Please design the body of a vacuum viewport, 300 a year. Heights are from its mating face.

- Chamber side, ISO 3669 CF63: 114 across, 17.5 thick, eight M8 on 92.2 with 16 mm washers, 12.5 kN each. Recess 82.5 x 1.2; knife tip on 77.2, 0.65 deep, outer flank 20° from the face. Gasket 2 mm copper, helium-tested from outside.
- Window unit, entering from the vacuum side: stainless foot 58.95 across, from 5 to 7, joined leak-tight with no trapped gas; it pulls toward the chamber with 280 N. Above it a 53.6 neck, then a 55 mm crystal from 13.3 to 17.3. Neck and crystal must touch nothing.
- Air side: female SM2 (51.69 x 0.635). The cover's shoulder lands at 25.4; its spigot is 5 long. Whatever seats in the mount stays 2 mm off the crystal.

Clear view 42 mm, bake 200 °C, mass under 1.15 kg.

The bolts set the material: 316LN yields near 280 MPa. A forged billet is turned from both sides, then drilled and grooved on the mill.

The foot drops into a 59 mm register, 2 mm deep and flush at its end, so a laser can weld the seam from the vacuum side and close the slip fit. Above it a 56 mm room leaves 0.5 mm round the crystal and 1.2 mm round the neck.

A 2 mm ledge with a 47.8 bore closes the room. Its top, at 19.9, stops lens tubes 2.6 mm above the crystal and leaves 0.5 mm under the cover's spigot. The thread ends in a relief 1.3 mm wide.

The boss is 55 across, and a 2 mm fillet eases its root, which stands over the room. The 71 mm step clears the washers. Two grooves between bolt holes carry helium to the gasket. A 1 mm flat beside the recess wall gives the knife's cutter room, 0.25 mm clear of the copper.

CAD program (build123d, mm):

```python
"""Flange."""

from math import radians, tan
from build123d import *

FLANGE_D = 114
FLANGE_T = 17.5
RIM_CHAMFER = 0.8
BOLTS = 8
BOLT_CIRCLE = 92.2
BOLT_HOLE = 8.4
HOLE_CHAMFER = 0.5
RECESS_D = 82.5  # centres the CF63 copper gasket
RECESS_DEPTH = 1.2
KNIFE_D = 77.2
KNIFE_DEPTH = 0.65  # tip under the face
KNIFE_FLANK = 20  # outer flank, from the face
KNIFE_BACK = 20  # inner flank, from the axis
KNIFE_LAND = 1  # flat between the flank and the recess wall, past the gasket's reach
PORT_D = 63.5  # bore on the vacuum side
PORT_CHAMFER = 0.8
LEAK_W = 2  # helium leak-test grooves
LEAK_DEPTH = 1.5
LEAK_IN = 0.1  # run-out into the recess
LEAK_GROOVES = 2
LEAK_ANGLE = 180 / BOLTS
STEP_D = 71
STEP_TOP = 19.7
BOSS_D = 55
BOSS_TOP = 25.4
BOSS_FILLET = 2
BOSS_CHAMFER = 0.5
CORNER_R = 0.5
SEAT_R = 0.2  # in the corners of seats
EDGE_BREAK = 0.2
SM2_D = 51.69
MOUNT_DEPTH = 5.5  # to the ledge that stops tubes, rings and filters short of the crystal
LEDGE_T = 2
UNDERCUT_D = 52  # thread relief in the boss
RELIEF_W = 1.3
VIEW_D = 47.8
SLEEVE_Z = 5
FOOT_D = 59  # register in the flange
FOOT_T = 2
WINDOW_D = 55
WINDOW_GAP = 0.5  # air round the rim
ROOT_D = RECESS_D - 2 * KNIFE_LAND
KNIFE_ROOT = KNIFE_DEPTH + (ROOT_D - KNIFE_D) / 2 * tan(radians(KNIFE_FLANK))
FLOOR_D = KNIFE_D - 2 * (RECESS_DEPTH - KNIFE_DEPTH) * tan(radians(KNIFE_BACK))
ROOM_D = WINDOW_D + 2 * WINDOW_GAP
LEDGE_Z = BOSS_TOP - MOUNT_DEPTH
THREAD_Z = LEDGE_Z + RELIEF_W
ROOM_TOP = LEDGE_Z - LEDGE_T


def corners(sketch, *points):
    """The corners of a half section at the given (radius, height)."""
    return [sketch.vertices().sort_by_distance(point)[0] for point in points]


with BuildPart() as flange:
    # Plate, step and boss
    with BuildSketch(Plane.XZ) as body:
        for d, top in (FLANGE_D, FLANGE_T), (STEP_D, STEP_TOP), (BOSS_D, BOSS_TOP):
            Rectangle(d / 2, top, align=Align.MIN)
        chamfer(corners(body, (FLANGE_D / 2, 0), (FLANGE_D / 2, FLANGE_T)), RIM_CHAMFER)
        chamfer(corners(body, (STEP_D / 2, STEP_TOP)), EDGE_BREAK)
        chamfer(corners(body, (BOSS_D / 2, BOSS_TOP)), BOSS_CHAMFER)
        fillet(corners(body, (STEP_D / 2, FLANGE_T)), CORNER_R)
        fillet(corners(body, (BOSS_D / 2, STEP_TOP)), BOSS_FILLET)
    revolve(axis=Axis.Z)

    # Gasket recess and knife edge
    with BuildSketch(Plane.XZ):
        Polygon((0, 0), (RECESS_D / 2, 0), (RECESS_D / 2, KNIFE_ROOT), (ROOT_D / 2, KNIFE_ROOT),
                (KNIFE_D / 2, KNIFE_DEPTH), (FLOOR_D / 2, RECESS_DEPTH), (0, RECESS_DEPTH), align=None)
    revolve(axis=Axis.Z, mode=Mode.SUBTRACT)

    # Port, sleeve register, room round the window, ledge, and SM2 thread with its relief
    with BuildSketch(Plane.XZ) as bore:
        Polygon((0, RECESS_DEPTH), (PORT_D / 2 + PORT_CHAMFER, RECESS_DEPTH),
                (PORT_D / 2, RECESS_DEPTH + PORT_CHAMFER), (PORT_D / 2, SLEEVE_Z),
                (FOOT_D / 2, SLEEVE_Z), (FOOT_D / 2, SLEEVE_Z + FOOT_T),
                (ROOM_D / 2, SLEEVE_Z + FOOT_T), (ROOM_D / 2, ROOM_TOP), (VIEW_D / 2, ROOM_TOP),
                (VIEW_D / 2, LEDGE_Z), (UNDERCUT_D / 2, LEDGE_Z), (UNDERCUT_D / 2, THREAD_Z),
                (SM2_D / 2, THREAD_Z), (SM2_D / 2, BOSS_TOP - EDGE_BREAK),
                (SM2_D / 2 + EDGE_BREAK, BOSS_TOP), (0, BOSS_TOP), align=None)
        chamfer(corners(bore, (VIEW_D / 2, ROOM_TOP), (VIEW_D / 2, LEDGE_Z), (ROOM_D / 2, SLEEVE_Z + FOOT_T)), EDGE_BREAK)
        fillet(corners(bore, (PORT_D / 2, SLEEVE_Z), (ROOM_D / 2, ROOM_TOP)), CORNER_R)
        fillet(corners(bore, (FOOT_D / 2, SLEEVE_Z + FOOT_T)), SEAT_R)
    revolve(axis=Axis.Z, mode=Mode.SUBTRACT)

    # Holes for M8 bolts: chamfered on top, their edges broken on the mating face
    for face, bevel in (Plane.XY.offset(FLANGE_T), HOLE_CHAMFER), (-Plane.XY, EDGE_BREAK):
        with Locations(face), PolarLocations(BOLT_CIRCLE / 2, BOLTS):
            CounterSinkHole(BOLT_HOLE / 2, BOLT_HOLE / 2 + bevel, counter_sink_angle=90)

    # Leak-test grooves, from the recess to the rim
    for start in PolarLocations(RECESS_D / 2 - LEAK_IN, LEAK_GROOVES, LEAK_ANGLE):
        with BuildSketch(Plane(start * Plane.YZ.location)):
            SlotOverall(2 * LEAK_DEPTH, LEAK_W, rotation=90)
        extrude(amount=FLANGE_D / 2, mode=Mode.SUBTRACT)

result = flange.part
```
